This plate carries a passive processor heat sink. Datum: its centre, x lengthwise; mm.

- Four sprung screws, shoulder 4.5, washer 8, 89 N each, at (-53.75, ±32.6) and (51.75, ±23). Each must float 0.5.
- Three flat heat pipes, 7.8 wide, 2.8 ±0.05 thick, round ends, bends R12, flush within the plate with 0.1 for solder above and below. Centre lines:
  - (-43.5, 19), (-13.5, 19), (-13.5, -25.5), (-43.5, -25.5)
  - (-36.5, 30.5), (2, 30.5), (2, -30.5), (40.5, -30.5)
  - (41.5, 16.5), (17.5, 16.5), (17.5, -16.5), (41.5, -16.5)
- Above: soldered fins within x ±59, y ±38.5, clear of the screws. Their feet have 3 wide gaps at x ±18.5, 0.6 high, for location.
- Below: soldered copper plate, x -51 to 49, 78.6 wide, 1.6 thick, holes 4.2 at (-45, 0) and 5.2 at (42, 0). Both plates are later gripped by their long edges.
- 50,000 a year.

The pipes set the thickness: 2.8 mm plus two 0.1 mm solder lines makes 3 mm, so the slots can go right through and be punched. I stamp it from aluminium 5052-H32 strip and nickel plate it so that solder wets.

The slots are 8.1 mm wide, 0.15 mm a side over the pipes, and run 1.65 mm past their ends. Webs and edges stay at least 3 mm, one thickness, for the punches. The outline is 119 x 78.6 mm: 0.5 mm beyond the fins at each end, and flush with the copper plate for the jaws.

Screw holes are 5.5 mm for the float.

Half-sheared pegs save separate pins. Two of 4 and 5 mm reach 1 mm down, so the copper plate fits one way round. Two of 2.8 mm rise 0.5 mm into the foot gaps.

The S slot leaves about 20 mm of width at mid-length, so the plate needs care until it is soldered.

The model, in CadQuery:

```python
"""Base."""

import math
import cadquery as cq

LENGTH = 119
WIDTH = 78.6
BASE_T = 3
CHIP_X, PAIRS_APART, WIDE_SPAN, CLOSE_SPAN = -1, 105.5, 65.2, 46
WIDE_X, CLOSE_X = CHIP_X - PAIRS_APART / 2, CHIP_X + PAIRS_APART / 2
SCREWS = [(x, side * span / 2) for x, span in ((WIDE_X, WIDE_SPAN), (CLOSE_X, CLOSE_SPAN)) for side in (-1, 1)]
FOOT_GAPS, GAP_W = (-18.5, 18.5), 3
PEG_PLAY = 0.1
PLATE_PEGS, PLATE_PEG_H = {(-45, 0): 4, (42, 0): 5}, 1  # two diameters, so that the plate fits one way round
FIN_PEGS, FIN_PEG_D, FIN_PEG_H = list(zip(FOOT_GAPS, (-34, 30))), GAP_W - 2 * PEG_PLAY, 0.5  # in the gaps of the feet
PIPE_D = 6
PIPE_BEND = 12
SOLDER_LINE = 0.1
SOLDER_GAP = 0.15
PIPE_T = BASE_T - 2 * SOLDER_LINE
PIPE_W = round(PIPE_T + math.pi * (PIPE_D - PIPE_T) / 2, 1)
SLOT_W = PIPE_W + 2 * SOLDER_GAP
S_LEG_Y = 30.5
ROUTES = {"Wide heat pipe": [(-45, 19), (-13.5, 19), (-13.5, -25.5), (-45, -25.5)],
          "Middle heat pipe": [(-38, S_LEG_Y), (2, S_LEG_Y), (2, -S_LEG_Y), (42, -S_LEG_Y)],
          "Close heat pipe": [(43, 16.5), (17.5, 16.5), (17.5, -16.5), (43, -16.5)]}
HOLE_D = 5.5


def pipe_plan(name, width):
    """The outline of a band with round ends along a pipe's route."""
    route = cq.Wire.makePolygon([cq.Vector(x, y, 0) for x, y in ROUTES[name]]).fillet(PIPE_BEND)
    return route.offset2D(width / 2)


base = (
    cq.Workplane("XY")
    .rect(LENGTH, WIDTH)
    .pushPoints(SCREWS)
    .circle(HOLE_D / 2)
    .extrude(BASE_T)
)
for name in ROUTES:
    base = base.cut(cq.Workplane("XY").newObject(pipe_plan(name, SLOT_W)).toPending().extrude(BASE_T))

for at, d in PLATE_PEGS.items():
    peg = cq.Workplane("XY").center(*at).circle(d / 2).extrude(-PLATE_PEG_H)
    base = base.union(peg).cut(peg.translate((0, 0, BASE_T)))

fin_pegs = cq.Workplane("XY").pushPoints(FIN_PEGS).circle(FIN_PEG_D / 2).extrude(FIN_PEG_H)
base = base.union(fin_pegs.translate((0, 0, BASE_T))).cut(fin_pegs)

result = base
```
